The rotating shell of a drone's outer-rotor motor joins magnets, shaft and propeller. Heights are from the motor's mounting face.
- Magnet ring, with its own steel back to carry the flux: 52.9 mm outside, from 8 to 18 mm high, bonded in.
- Fixed parts inside: a base 50 mm across and 2 mm high; windings up to 19.5 mm; a bearing stem up to 20 mm, with a spring on it that needs 3 mm.
- Shaft: 4.02 mm at its press seat, with a head 5.5 mm across and 1.3 mm high above it, then a 3.9 mm pilot for the propeller.
- Propeller: hub 23 mm across, seated at 30 mm, held by two M3 screws 12 mm apart.
- 22 N of thrust upward, 0.6 N·m peak, 7,000 rpm. The windings need cooling air.
- 1,200 a year.

Everything that must run true is round about one axis, so the bell is turned from 6061-T6; windows and screw holes are milled afterwards.

The skirt is 55 mm outside with a 53 mm bore: 1 mm of wall round the magnets, which seat against a 1 mm ledge. It starts at 3.5 mm, 1.5 mm clear of the base. The ceiling at 23 mm leaves the spring its 3 mm.

Six windows in the 2 mm top let air through the windings. The 3 mm spokes between them carry 0.6 N·m as about 4 N each at 25 mm radius.

The shaft's 4 mm bore gives 0.02 mm of press over 5.5 mm. Its head lies in a recess in the propeller seat, so thrust lifts the shaft by the head and does not load the press fit. The M3 threads run through 7 mm of metal.

The part in CadQuery (millimetres):

```python
"""Bell."""

import cadquery as cq

LEAD_IN = 0.4
HEAD_PLAY = 0.25
LINE_W, LINE_DEPTH = 0.8, 0.4  # turned lines round the motor cans
BELL_D, BELL_FROM, BELL_TOP, BELL_CEILING, BELL_BORE, BELL_LINES = 55, 3.5, 25, 23, 53, (21, 22.6)
BELL_WINDOWS, BELL_SPOKE, BELL_WINDOW_R = 6, 3, (13, 25)
SEAT_D, SEAT_Z, PROP_SCREW_AT = 23, 30, 6  # propeller seat: two M3 12 mm apart; the pilot is the shaft's
RING_Z = 8
RING_H = 10
SHAFT_D = 4
SHAFT_HEAD = (5.5, 1.5)
HEAD_Z = SEAT_Z - SHAFT_HEAD[1]  # the bell lifts the shaft by its head


def broken(corners):
    """An outline from corners (r, z), or (r, z, chamfer)."""
    points = []
    for before, here, after in zip(corners[-1:] + corners, corners, corners[1:] + corners[:1]):
        p = cq.Vector(here[:2])
        points += [p + (cq.Vector(q[:2]) - p).normalized() * here[2] for q in (before, after)] if len(here) > 2 else [p]
    return [(p.x, p.y) for p in points]


def line_round(r, z):
    """The corners of a fine turned groove."""
    return [(r, z), (r - LINE_DEPTH, z), (r - LINE_DEPTH, z + LINE_W), (r, z + LINE_W)]


def bell_section():
    outer, ledge, sink = BELL_D / 2, BELL_BORE / 2 - 1, SHAFT_HEAD[0] / 2 + HEAD_PLAY
    return [(BELL_BORE / 2, BELL_FROM, 0.3), (outer, BELL_FROM, 0.3), *[p for z in BELL_LINES for p in line_round(outer, z)], (outer, BELL_TOP, 1.2),
            (SEAT_D / 2, BELL_TOP), (SEAT_D / 2, SEAT_Z, LEAD_IN), (sink, SEAT_Z), (sink, HEAD_Z), (SHAFT_D / 2, HEAD_Z), (SHAFT_D / 2, BELL_CEILING),
            (ledge, BELL_CEILING), (ledge, RING_Z + RING_H), (BELL_BORE / 2, RING_Z + RING_H)]


spokes = (
    cq.Workplane("XY", origin=(0, 0, BELL_CEILING))
    .polarArray(BELL_D / 4, 0, 360, BELL_WINDOWS)
    .rect(BELL_D / 2, BELL_SPOKE)
    .extrude(BELL_TOP - BELL_CEILING)
)
windows = (
    cq.Workplane("XY", origin=(0, 0, BELL_CEILING))
    .circle(BELL_WINDOW_R[1])
    .circle(BELL_WINDOW_R[0])
    .extrude(BELL_TOP - BELL_CEILING)
    .cut(spokes)
    .edges("|Z")
    .fillet(2.2)
)

bell = (
    cq.Workplane("XZ")
    .polyline(broken(bell_section()))
    .close()
    .revolve(360, (0, 0), (0, 1))
    .cut(windows)
    .copyWorkplane(cq.Workplane("XY", origin=(0, 0, SEAT_Z)))
    .pushPoints([(-PROP_SCREW_AT, 0), (PROP_SCREW_AT, 0)])
    .hole(3)
)

result = bell
```
